Ten of these per module carry current from its board to a backplane card that is plugged in and out live; 1,000,000 a year. Distances run from the board's rear edge, forward being onto the board.

1. Worst current: 18.75 A each.
2. The card is as thick as the board and level with it. Its edge stops 1.5 mm behind the board's edge.
3. The contact sits in a plastic cell 9.4 mm wide, with its roof 2.1 mm off the board's face and its closed end 9.8 mm behind the edge.
4. Under the roof a groove 10.44 mm wide and 0.45 mm high is there to hold it. The groove runs in from the front and stops 1.85 mm ahead of the edge.
5. The solder pad lies 6 to 9 mm ahead of the edge. Allow 0.08 mm of solder. For the two earth contacts, pad and groove end lie 1 mm further back.
6. All ten together should slide with no more than about 25 N.

The current asks for copper, the live plugging for a spring. A spring copper of about 80% conductivity does both. It is stamped from 0.4 mm strip and plated with 4 µm of silver over nickel.

From a 3 mm soldered tail the leaf steps up to lie against the cell's roof. Barbs 10.5 mm wide bite 0.06 mm into the groove there, so the housing and not the solder joint takes the spring's reaction. The beam then slopes down 13° and ends in a turned-up lead-in for the card.

Two slits make three fingers, which find the card separately. They leave 8 × 0.4 = 3.2 mm², or 5.9 A/mm². Each finger dips 0.24 mm into the card's room. On an 8.5 mm beam that gives about 2.2 N and 260 MPa. Ten leaves press with 66 N in all, so they slide at about 20 N with a friction of 0.3.

The touching point lies 5.2 mm in from the card's edge, or 6.2 mm for earth.

CAD program (CadQuery, mm):

```python
"""Power contact. A leaf that is pressed into the housing; its tail is soldered to one face of the board. The origin is the underside of the tail's end, 9 mm ahead of the board's rear edge (8 mm for earth), and the leaf runs toward -x."""

import math

import cadquery as cq

CELL_H = 2.1
POWER_W = 9
FINGER_SLIT = 0.5
FINGER_SLITS = (-1.6, 1.6)
LEAF_T = 0.4
LEAF_X = 20
SLOPE, BEAM = 13, 8.3  # dips 0.24 into the card's room
POWER_LEAF = [3, (55, 0.8, 0.91), (-55, 0.8, 2), (-SLOPE, 0.8, BEAM), (SLOPE + 35, 0.8, 1.3)]  # tail, step, back against the cell's roof, beam, lead-in
BARB_AT = (5.85, 7.15)
POWER_BARBS = 10.5


def block(x0, x1, y0, y1):
    """A block through the leaf's full height, given by its sides."""
    return cq.Workplane(origin=((x0 + x1) / 2, (y0 + y1) / 2, 0)).box(x1 - x0, y1 - y0, 4 * CELL_H)


def strip(plane, path, t):
    """The section of a bent strip that starts along +x with its underside at the origin."""

    def across(x, y, heading):
        """The strip's underside and top at a point of its centreline."""
        dx, dy = -math.sin(heading) * t / 2, math.cos(heading) * t / 2
        return (x - dx, y - dy), (x + dx, y + dy)

    x, y, heading = path[0], t / 2, 0
    bends = []
    for angle, radius, length in path[1:]:
        turn = math.copysign(radius + t / 2, angle)
        cx, cy = x - turn * math.sin(heading), y + turn * math.cos(heading)
        stations = []
        for part in (0, 0.5, 1):
            h = heading + part * math.radians(angle)
            stations.append(across(cx + turn * math.sin(h), cy - turn * math.cos(h), h))
        bends.append(stations)
        heading += math.radians(angle)
        x = cx + turn * math.sin(heading) + length * math.cos(heading)
        y = cy - turn * math.cos(heading) + length * math.sin(heading)
    tip = across(x, y, heading)

    section = cq.Workplane(plane).moveTo(0, 0)
    for start, middle, end in bends:
        section = section.lineTo(*start[0]).threePointArc(middle[0], end[0])
    section = section.lineTo(*tip[0]).lineTo(*tip[1])
    for start, middle, end in reversed(bends):
        section = section.lineTo(*end[1]).threePointArc(middle[1], start[1])
    return section.lineTo(0, t).close()


def rearward(x, y, z):
    """The plane of a strip that starts here and runs toward the rear."""
    return cq.Plane(origin=(x, y, z), xDir=(-1, 0, 0), normal=(0, 1, 0))


path = POWER_LEAF
width = POWER_W
barbs = POWER_BARBS
slits = FINGER_SLITS

outline = block(-LEAF_X, 0, -width / 2, width / 2).union(
    block(-BARB_AT[1], -BARB_AT[0], -barbs / 2, barbs / 2)
)
for y in slits:
    outline = outline.cut(block(-LEAF_X, -BARB_AT[1], y - FINGER_SLIT / 2, y + FINGER_SLIT / 2))

leaf = strip(rearward(0, -barbs / 2, 0), path, LEAF_T).extrude(barbs).intersect(outline)

result = leaf
```
